Between the deck of a bench instrument and the thin roof above it is a low space for a drive. Short supports hold the two 75 mm apart and carry the panels that close the space.

Requirements, from the centre of the support's foot:
- Deck below and roof above: one M4 screw each, 4 mm to the left of centre, reaching up to 10 mm in.
- Upright panel: M3 screws 5 mm to the right of centre, at heights 6 and 69 mm. They come from the front on some supports and from the rear on others.
- On one support the roof's screw also holds the foot of the touch screen's stand. A 50 N push on the screen pulls that screw with about 130 N.
- Keep within a 24 mm square.
- 240 a year.

Four screw holes meet in a piece only 75 mm tall, so the hole pattern decides the section. A 20 mm square bar of aluminium 6061 gives flat faces for the panels and enough width to set the two kinds of screw side by side. It is sawn to length and drilled in a jig.

The M4 end threads are 12 mm deep, and the M3 holes cross only 6 mm from each end. With 9 mm between their axes, 5.5 mm of metal remains; on a common axis they would cut into one another.

The M3 holes are tapped through the full 20 mm, so a panel can be screwed on from front or rear and one part fits every place. The 130 N on the screen's screw is small for an M4 thread in this alloy.

The model, in build123d:

```python
"""Pillar."""

from build123d import *

PILLAR, PILLAR_H, PILLAR_END_X, PILLAR_FACE_X, PILLAR_FACE_Z = 20, 75, -4, 5, (6, 69)
PORT_D = 6.35
PORT_PITCH = 0.907
Y = Vector(0, 1, 0)
Z = Vector(0, 0, 1)
CUT = Mode.SUBTRACT
PITCH = {2.5: 0.45, 3: 0.5, 4: 0.7, 5: 0.8, 6: 1, 8: 1.25, 10: 1.5, PORT_D: PORT_PITCH}
CORE = {2.5: 2.05, 3: 2.5, 4: 3.3, 5: 4.2, 6: 5, PORT_D: 5.5}


def facing(point, way, x_dir=None):
    return Plane(point, x_dir=x_dir, z_dir=way).location


def about(middle, width):
    return middle - width / 2, middle + width / 2


def block(x, y, z, mode=Mode.ADD):
    with Locations((x[0], y[0], z[0])):
        Box(x[1] - x[0], y[1] - y[0], z[1] - z[0], align=Align.MIN, mode=mode)


def pins(d, length, points, way, mode=Mode.ADD):
    with Locations(*[facing(p, way) for p in points]):
        Cylinder(d / 2, length, align=(Align.CENTER, Align.CENTER, Align.MIN), mode=mode)


def holes(d, depth, points, way):
    pins(d, depth, points, way, CUT)


def threads(d, depth, points, way):
    """Blind tapped holes; the tap drill goes three pitches deeper."""
    holes(d, depth, points, way)
    holes(CORE[d], depth + round(3 * PITCH[d], 1), points, way)


def make_pillar():
    with BuildPart() as p:
        block(about(0, PILLAR), about(0, PILLAR), (0, PILLAR_H))
        threads(4, 12, [(PILLAR_END_X, 0, 0)], Z)
        threads(4, 12, [(PILLAR_END_X, 0, PILLAR_H)], -Z)
        holes(3, PILLAR, [(PILLAR_FACE_X, -PILLAR / 2, z) for z in PILLAR_FACE_Z], Y)
    return p.part


result = make_pillar(*())
```
